- One half of a split clamp that holds a robot's forearm to its elbow.
- Datum: the seam's axis and mating plane. The clamp splits at y = 0; this half lies on the +y side.
- Two flanges meet with face teeth between 61 and 73 mm in diameter. Each has a ridge, 73 mm across and 3.2 mm thick at its rim, whose back slopes at 30° down to a 67 mm neck.
- The other half has M5 threads along y at x = ±41.5 mm; its end faces lie at y = −0.6. The screws are M5 × 16, tightened to 4 kN each.
- Room: 13 mm between the flanges' shoulders, 96 mm in diameter. A rubber band lies over the clamp, between those shoulders.
- Load: 150 N m at the elbow's axis, and 260 in a shock. At the seam, 83 mm further out, about 130 and 230 N m of bending are left, which must not open it.
- Need: 6,000 a year.

Bending opens the teeth unless they are pressed together with 4 × 230 × 0.0365 / (0.0365² + 0.0305²) = 14.8 kN in a shock. A groove with 30° faces turns the pull of two screws into about π × 4 / tan 38.5° = 16 kN, with friction counted, which just keeps the seam shut.

The groove must bear only on those slopes. Its floor clears the ridges by 0.3 mm and its bore clears the necks by 0.6 mm. The half ends at y = 0.6, which leaves 1.2 mm between the halves to tighten.

It is turned in 7075-T6 as a whole ring, 94 mm outside and 12 mm wide, then slit and drilled. The groove's lips are only 3 mm thick at the root, so a strong alloy is worth having.

Each screw has a 5.3 mm hole and a 9 mm wide slot, open to the outside, for its head. The seat at y = 7 leaves 6.4 mm under the head and 8.4 mm of screw for the thread. The outside lies 1 mm below the shoulders, so the band has edges to sit between.

The model, in CadQuery:

```python
"""Narrow clamp."""

from math import radians, tan
import cadquery as cq

r, tip, neck = 48, 36.5, 33.5
FLANK = 30
RIDGE = 3.2
CLAMP_HALF_WIDTH, CLAMP_GAP, CLAMP_SEAT, CLAMP_SLOT, CLAMP_SCREW_OUT = 6, 1.2, 7, 9, 5
RING_UNDER = 1


def slope(angle):
    return tan(radians(angle))


def clamp_groove():
    """(radius, half width) at the mouth and at the floor of the vee, whose faces lie on both flanges."""
    return [(r, RIDGE + (tip - r) * slope(FLANK)) for r in (neck + 0.6, tip + 0.3)]


def clamp_screw_places(outward=0):
    return [(side * (tip + CLAMP_SCREW_OUT + outward), 0) for side in (-1, 1)]


(bore, mouth), (floor, flat) = clamp_groove()
outer, w = r - RING_UNDER, CLAMP_HALF_WIDTH

ring = (
    cq.Workplane("XZ")
    .polyline([(bore, -w), (outer, -w), (outer, w), (bore, w), (bore, mouth), (floor, flat), (floor, -flat), (bore, -mouth)])
    .close()
    .revolve(360, (0, 0), (0, 1))
)
half = cq.Workplane("XY", origin=(0, CLAMP_GAP / 2, 0)).box(3 * r, r, 4 * w, centered=(True, False, True))

seat = cq.Workplane("XZ", origin=(0, CLAMP_SEAT, 0))
slots = seat.pushPoints(clamp_screw_places(5)).slot2D(10 + CLAMP_SLOT, CLAMP_SLOT).extrude(-r)
holes = seat.pushPoints(clamp_screw_places()).circle(5.3 / 2).extrude(CLAMP_SEAT)

result = ring.intersect(half).cut(slots).cut(holes)
```
